This link turns on the waist of a small six-axis arm and carries the upper arm, 132 mm wide, between two sides. From the waist reducer's output face, the shoulder axis lies 149.5 mm up and 50 mm ahead. The output has a 76 mm rim, twelve M4 threads on 57 mm and a 5 mm dowel hole at 30 mm radius. On the left a drive 107 mm across goes in from outside; its cap, with a 130 mm spigot and ten M5 screws on 120 mm, brings up to 217 N m. On the right sits a 60 × 78 × 10 mm bearing. Cables rise on the waist axis and leave through the right side. A fixed lug behind, 9 mm wide at 59.5 to 66.5 mm radius and 21 to 33 mm down, must stop the waist at 172° each way against 137 N m. On each side two rubber pads, 40 × 15 mm, stop the upper arm: the middle of one seat lies 49.5 mm ahead and 42.5 mm up, tilted 40° forward, the other 28 mm behind and 55.5 mm up, tilted 11.5° back. The link also carries a cover on each side with five M4 screws, a hood on the deck with six, a cable bracket with two M3 screws and an M4 earth screw. Coolant splashes it. Yearly need: 120.

Two tall sides on a hollow skirt, 120 times a year, suit a sand casting in A356-T6; only seats and threads are milled. The sides stand 136 mm apart, 2 mm clear of the arm on each side.

Each side is a 6 mm web with a rim 12 mm deep, stiff for its weight. The left one is bored 109 mm for the drive and 130 mm for its cap. The right one has a boss for the bearing, and a cored hole below for the cables.

The 217 N m enters on the left and must reach the deck. A 16 mm buttress, about 100 mm long, ties each side down: 217 000 / (16 × 100² / 6) = 8 MPa. The deck is 12 mm thick between the buttresses.

Inside the skirt a rib, 8 mm wide at its inner end, meets the lug. Its flanks lean 8° so that they land flat, and a gusset braces it against the deck.

The model, in CadQuery:

```python
"""Turret. The origin lies on the waist axis (J1) at the floor, 180.5 below the waist reducer's output face; x looks ahead, y to the left, z up. J2 is the shoulder axis."""

import math
import cadquery as cq

SHOULDER = (50, 330)  # J2 ahead of J1 and above the floor
WALL = 4.5  # castings
STOCK = 2.5  # on machined faces of castings
DRAFT = 1.5  # walls lean to draw from the sand
LEAD = 0.5  # lead-in chamfers
PRESS = 0.02  # interference of a bearing ring or a dowel
FLOAT = 0.3  # end play each way of a support bearing; the reducer locates the link
PITCH = {2.5: 0.45, 3: 0.5, 4: 0.7, 5: 0.8, 6: 1, 8: 1.25, 12: 1, 24: 1.5}
TAP_DRILL = {2.5: 2.05, 3: 2.5, 4: 3.3, 5: 4.2, 6: 5, 8: 6.8, 12: 11, 24: 22.5}
CLEAR = {2.5: 2.9, 3: 3.4, 4: 4.5, 5: 5.5, 6: 6.6, 8: 9, 10: 11}
O = (0, 0)


def polar(r, angle, centre=O):
    return (centre[0] + r * math.cos(math.radians(angle)), centre[1] + r * math.sin(math.radians(angle)))


def ring(pcd, count, centre=O, start=0):
    return [polar(pcd / 2, start + 360 * k / count, centre) for k in range(count)]


def grid(a, b, centre=O):
    return [(centre[0] + i * a / 2, centre[1] + j * b / 2) for i, j in ((1, -1), (1, 1), (-1, 1), (-1, -1))]


def oblong(a, b, r, centre=O):
    """An outline is a list of arcs (x, y, radius), anticlockwise, joined by their tangents; a negative radius is hollow."""
    return [(*p, r) for p in grid(a - 2 * r, b - 2 * r, centre)]


def inset(arcs, by):
    return [(x, y, r - by) for x, y, r in arcs]


WAIST_GEAR_RISE, WAIST_GEAR_OUT_D, WAIST_GEAR_OUT_PCD, WAIST_GEAR_OUT_SCREWS = 21, 76, 57, 12
DOWEL_D, DOWEL_AT = 5, (30, 0)
SHOULDER_GEAR_OD = 107
PILOT = 2  # depth of the recess that centres a link on an output or a stub axle
ARM_BEARING_OD, ARM_BEARING_WIDTH, ARM_BEARING_PCD, ARM_BEARING_SEAL = 78, 10, 51, 72  # 6812; its outer ring floats
RETAINER, RETAINER_PCD = (74, 96, 2), 86  # keeps an arm bearing's outer ring in its seat: bore, outside, thickness
LIP = 3
TUBE_FLANGE = 1.5  # of a cable tube, shut in between a hollow reducer's output and its link
WAIST_SEAT = 159.5
SKIRT = [(-6, -28, 76), (2, 0, 72), (-6, 28, 76), (-70, 0, 72)]
SKIRT_FOOT, DECK_UNDER, DECK = 149, 179, 186
SKIRT_LUG, SKIRT_LUG_ROOT, SKIRT_LUG_OUT = oblong(68, 24, 9, (-16, 164)), 86, 111
HOOD_SEAT = 191  # the deck is thicker under the hood, where it carries the arm
WAIST_OUT = WAIST_SEAT + WAIST_GEAR_RISE
WAIST_SCREW_SEAT = WAIST_OUT + 10.5
CHEEK = [(52, 337, 79), (2, 244, 54)]
CHEEK_ROOT = [(30, 188, 6), (20, 290, 44), (-108, 270, -66), (-75, 186, 6)]
CHEEK_IN, CHEEK_FLOOR, CHEEK_OUT, TURRET_HALF = 68, 74, 86, 139
CHEEK_ANGLES = [20, 100], [165, 225, 325]  # of the cover screws, round the upper and the lower arc
CHEEK_SCREWS = [polar(r - 7.5, a, (x, z)) for (x, z, r), angles in zip(CHEEK, CHEEK_ANGLES) for a in angles]
CHEEK_WINDOW = (0, 215)
EARTH_AT, EARTH_SEAT = (-27, 256), -CHEEK_FLOOR - 5
CAP_D = 130
CAP_SEAT = 84
CAP_SCREWS = 120, 10
HOOD_SCREWS = [(-64, 48), (-64, -48), (-108, 30), (-108, -30), (30, 41), (30, -41)]
CHEEK_PAD = oblong(26, 8, 2, (SHOULDER[0], 414))  # on top of the left cheek, for the zero mark
TIE_SCREWS = [(0, 4), (0, -4)]
TIE_SEAT = 20
LUG_IN = 59.5
TURRET_LUG = 8
RIB_LEAN, RIB_LONG = 8, 22  # the rib's flanks lean, so that they lie flat on the lug
GUSSET_WIDE, GUSSET_HIGH = 48, 29  # above the lug a gusset braces the rib against the deck
STOP_RIB = [(*polar(along, s * RIB_LEAN, (LUG_IN + 1, s * (TURRET_LUG / 2 - 1))), 1) for along, s in ((0, -1), (RIB_LONG, -1), (RIB_LONG, 1), (0, 1))]
STOP_GUSSET = [(0, DECK - GUSSET_HIGH, 0), (GUSSET_WIDE / 2, DECK, 0), (-GUSSET_WIDE / 2, DECK, 0)]
BUTTRESS_IN = 52
SHOULDER_STOP = 40, 15, 12
SHOULDER_STOPS = [((49.5, 223), 50), ((-28, 236), 101.5)]  # front and rear: the middle of the seat, and the way it faces
BUTTRESS = [(49, DECK, 3), *[(*polar(s * SHOULDER_STOP[0] / 2, up - 90, polar(-3, up, at)), 3) for at, up in SHOULDER_STOPS for s in (1, -1)], (-47, DECK, 3)]
MARK = 3  # a drilled dot on each side of a joint; the two stand in line at the joint's zero


def level(z):
    return cq.Workplane("XY", origin=(0, 0, z))


def side(y):
    return cq.Workplane("XZ", origin=(0, y, 0))


def station(x):
    return cq.Workplane("YZ", origin=(x, 0, 0))


def travel(on, start, end):
    return on(end).plane.origin - on(start).plane.origin


def tangents(arcs):
    """For each arc of an outline: where it begins, its middle and where it ends."""
    ways = [math.degrees(math.atan2(b[1] - a[1], b[0] - a[0]) - math.acos((a[2] - b[2]) / math.dist(a[:2], b[:2]))) for a, b in zip(arcs, arcs[1:] + arcs[:1])]
    spans = []
    for k, (x, y, r) in enumerate(arcs):
        sweep = (ways[k] - ways[k - 1]) % 360 - 360 * (r < 0)
        spans.append([polar(r, ways[k - 1] + sweep * share, (x, y)) for share in (0, 0.5, 1)])
    return spans


def outline(plane, arcs):
    spans = tangents(arcs)
    wire = plane.moveTo(*spans[0][0])
    for arc, span, following in zip(arcs, spans, spans[1:] + spans[:1]):
        if arc[2]:
            wire = wire.threePointArc(span[1], span[2])
        wire = wire.lineTo(*following[0])
    return wire.close()


def slab(on, arcs, start, end, draft=0, edge=0):
    """An outline extruded from one plane to another, with draft, and a radius round its far end."""
    way = travel(on, start, end)
    foot = outline(on(start), arcs)
    if draft:
        top = outline(on(end), inset(arcs, way.Length * math.tan(math.radians(draft))))
        solid = cq.Workplane(obj=cq.Solid.makeLoft([foot.val(), top.val()], True))
    else:
        solid = foot.extrude(way.dot(foot.plane.zDir))
    return solid.faces(cq.selectors.DirectionMinMaxSelector(way)).edges().fillet(edge) if edge else solid


def rod(on, at, d, start, end, draft=0):
    way = travel(on, start, end)
    foot = on(start).plane.toWorldCoords(at)
    if draft:
        return cq.Workplane(obj=cq.Solid.makeCone(d / 2, d / 2 - way.Length * math.tan(math.radians(draft)), way.Length, foot, way))
    return cq.Workplane(obj=cq.Solid.makeCylinder(d / 2, way.Length, foot, way))


def drilled(on, points, d, mouth, floor):
    plane = on(mouth)
    return plane.pushPoints(points).circle(d / 2).extrude(travel(on, mouth, floor).dot(plane.plane.zDir))


def bore(on, at, d, mouth, floor, fit=False):
    """A fit is H7, with a lead-in"""
    hole = rod(on, at, d, mouth, floor)
    if fit:
        hole = hole.union(rod(on, at, d + 2 * LEAD, mouth, mouth + math.copysign(2 * LEAD, floor - mouth), 45))
    return hole


def reamed(on, points, d, mouth, floor):
    drill_floor = floor + math.copysign(1, floor - mouth)
    return drilled(on, points, d, mouth, floor).union(drilled(on, points, round(d - 0.2, 1), mouth, drill_floor))


def tapped(on, points, m, mouth, floor):
    """The drill goes three pitches past the thread"""
    drill_floor = floor + math.copysign(3 * PITCH[m], floor - mouth)
    return drilled(on, points, m, mouth, floor).union(drilled(on, points, TAP_DRILL[m], mouth, drill_floor))


def zero_mark(on, at, face):
    return rod(on, at, MARK, face + 1, face - 1)


def dowel_hole(on, mouth, floor):
    """A pilot centres a link on its reducer's output, and one dowel, tight in the link, clocks it"""
    return reamed(on, [DOWEL_AT], DOWEL_D - PRESS, mouth, floor)


def output_holes(centre=O):
    return ring(WAIST_GEAR_OUT_PCD, WAIST_GEAR_OUT_SCREWS, centre, 180 / WAIST_GEAR_OUT_SCREWS)


def retainer_holes(centre=O):
    return ring(RETAINER_PCD, 4, centre)


def bearing_seat(at, inner):
    """In a right cheek: the seat of the support bearing, between a lip and its retainer."""
    face = -inner - LIP - ARM_BEARING_WIDTH - FLOAT
    return [
        bore(side, at, RETAINER[1] + 1, face - 3 * STOCK, face),
        bore(side, at, ARM_BEARING_SEAL, face, 1 - inner),
        bore(side, at, ARM_BEARING_OD, face, FLOAT - inner - LIP, True),
        tapped(side, retainer_holes(at), 4, face, face + 10),
    ]


def tie_screw(window, angle):
    return polar(ARM_BEARING_PCD / 2, angle, window)


def tie_holes(window, angle):
    return [polar(y, angle + 90, tie_screw(window, angle)) for _, y in TIE_SCREWS]


def tray(arcs, start, floor, rim, screws, wide, boss):
    """A cheek: a wall with a rim, and a boss at each cover screw."""
    top = rim + math.copysign(STOCK, rim)
    recess = slab(side, inset(arcs, wide), top, floor, 2 * DRAFT, 1.5)
    for p in screws:
        recess = recess.cut(rod(side, p, boss, floor, top, DRAFT))
    cheek = slab(side, arcs, start, top, DRAFT).cut(recess)
    return cheek, recess


def turret_form():
    flank = [(110, SKIRT_FOOT - 1.5, 0), (110, DECK - 2, 0), (CHEEK_IN - 2, DECK + 0.1, 0)]
    hood_box = level(DECK - 2).center(-160, -CHEEK_IN).box(260, 2 * CHEEK_IN, HOOD_SEAT - DECK + 2, centered=False)
    form = (
        slab(level, SKIRT, SKIRT_FOOT - 5, DECK, 3, 6)
        .intersect(slab(station, [(0, SKIRT_FOOT - 4.5, 0), *flank, *[(-y, z, r) for y, z, r in flank[::-1]]], -160, 100))  # draft
        .union(slab(level, inset(SKIRT, 8.5), DECK - 2, HOOD_SEAT).intersect(hood_box))
        .union(rod(level, O, 78, HOOD_SEAT - 2, WAIST_SCREW_SEAT + 2, 40))
    )
    for s in (1, -1):
        cheek, recess = tray(CHEEK, s * CHEEK_IN, s * CHEEK_FLOOR, s * CHEEK_OUT, CHEEK_SCREWS, 6, 12)
        root = slab(side, CHEEK_ROOT, s * CHEEK_IN, s * (CHEEK_OUT - 2), DRAFT, 4).intersect(slab(level, inset(SKIRT, 4), DECK_UNDER, 400))
        form = (
            form.union(root)
            .union(cheek)
            .union(slab(side, BUTTRESS, s * BUTTRESS_IN, s * CHEEK_IN))
            .cut(recess)
            .union(slab(side, SKIRT_LUG, s * SKIRT_LUG_ROOT, s * SKIRT_LUG_OUT, 7, 3))
        )
    cap_seat = slab(side, inset(CHEEK, 3), CHEEK_IN, CHEEK_OUT + STOCK).intersect(rod(side, polar(60, 62, SHOULDER), CAP_D + 128, CHEEK_IN, TURRET_HALF, DRAFT))
    return (
        form.union(cap_seat)  # seat of the shoulder cap
        .union(rod(side, SHOULDER, RETAINER[1], -CHEEK_IN, -CHEEK_IN - LIP - ARM_BEARING_WIDTH - STOCK, DRAFT))
        .union(slab(side, CHEEK_PAD, CHEEK_IN, CHEEK_OUT - 1, DRAFT))
        .cut(rod(side, CHEEK_WINDOW, 36, CHEEK_FLOOR + 1, BUTTRESS_IN + 8, 8))  # lightens the left buttress
        .union(rod(side, tie_screw(CHEEK_WINDOW, 20), TIE_SEAT - 1, -CHEEK_IN, -CHEEK_FLOOR - 4, DRAFT))
        .union(rod(side, EARTH_AT, 11, -CHEEK_IN, EARTH_SEAT - 2, DRAFT))
    )


def turret_core():
    """The room under the deck and the cored openings"""
    core = (
        slab(level, inset(SKIRT, WALL - 1), SKIRT_FOOT - 35, DECK_UNDER, 3, 4)
        .union(slab(level, [(-78, -28, 14), (-78, 28, 14), (-110, 0, 16)], DECK_UNDER - 1, HOOD_SEAT - 6, 30))
        .cut(rod(level, O, 92, DECK_UNDER + 1, WAIST_OUT - PILOT - 2, 20))
        .cut(slab(level, STOP_RIB, SKIRT_FOOT - STOCK, DECK))  # J1 stop
        .cut(slab(station, STOP_GUSSET, LUG_IN, LUG_IN + RIB_LONG))
    )
    for s in (1, -1):
        core = core.union(slab(side, inset(SKIRT_LUG, WALL), s * SKIRT_LUG_ROOT, s * (SKIRT_LUG_OUT - WALL), 7))  # the lugs are hollow, so that they freeze with the skirt
    return (
        core.union(rod(level, O, 37, SKIRT_FOOT, DECK + 20))
        .union(rod(side, SHOULDER, SHOULDER_GEAR_OD - 3, 0, CHEEK_OUT + 30))
        .union(rod(side, CHEEK_WINDOW, 39, -BUTTRESS_IN + 5, -CHEEK_FLOOR - 6))
    )


TURRET_CUTS = [
    slab(level, inset(SKIRT, -40), SKIRT_FOOT - 5, SKIRT_FOOT),
    bore(level, O, 96, WAIST_OUT - PILOT - 3, WAIST_OUT - PILOT),
    bore(level, O, WAIST_GEAR_OUT_D, WAIST_OUT - PILOT, WAIST_OUT, True),
    bore(level, O, 46, WAIST_OUT, WAIST_OUT + TUBE_FLANGE),
    bore(level, O, 42, WAIST_OUT + TUBE_FLANGE, WAIST_SCREW_SEAT + 3, True),
    rod(level, O, 68, WAIST_SCREW_SEAT, WAIST_SCREW_SEAT + 4),  # the far side of a wall, reached through its bore
    drilled(level, output_holes(), CLEAR[4], WAIST_OUT, WAIST_SCREW_SEAT),
    dowel_hole(level, WAIST_OUT, WAIST_OUT + 6),
    tapped(level, HOOD_SCREWS, 4, DECK_UNDER, HOOD_SEAT + 1),
    *[cuts for s in (1, -1) for cuts in (slab(side, inset(CHEEK, -1.5), s * (CHEEK_OUT + 4), s * CHEEK_OUT), tapped(side, CHEEK_SCREWS, 4, s * CHEEK_OUT, s * (CHEEK_OUT - 9)))],
    bore(side, SHOULDER, SHOULDER_GEAR_OD + 2, CHEEK_OUT, CHEEK_IN - 1),
    bore(side, SHOULDER, CAP_D, CHEEK_OUT, CAP_SEAT, True),
    tapped(side, ring(*CAP_SCREWS, SHOULDER), 5, CAP_SEAT, CAP_SEAT - 9),
    *bearing_seat(SHOULDER, CHEEK_IN),
    rod(side, tie_screw(CHEEK_WINDOW, 20), TIE_SEAT, -CHEEK_OUT, -CHEEK_FLOOR - 2),
    tapped(side, tie_holes(CHEEK_WINDOW, 20), 3, -CHEEK_FLOOR - 2, -CHEEK_FLOOR + 4),
    rod(side, EARTH_AT, 12, -CHEEK_OUT, EARTH_SEAT),
    tapped(side, [EARTH_AT], 4, EARTH_SEAT, EARTH_SEAT + 6.5),
]
TURRET_MARKS = [zero_mark(station, (0, SKIRT_FOOT + 5), 73.5), zero_mark(level, (SHOULDER[0], CHEEK_IN + 5), 418)]

turret = turret_form().cut(turret_core())
for tool in TURRET_CUTS + TURRET_MARKS:
    turret = turret.cut(tool)

result = turret
```
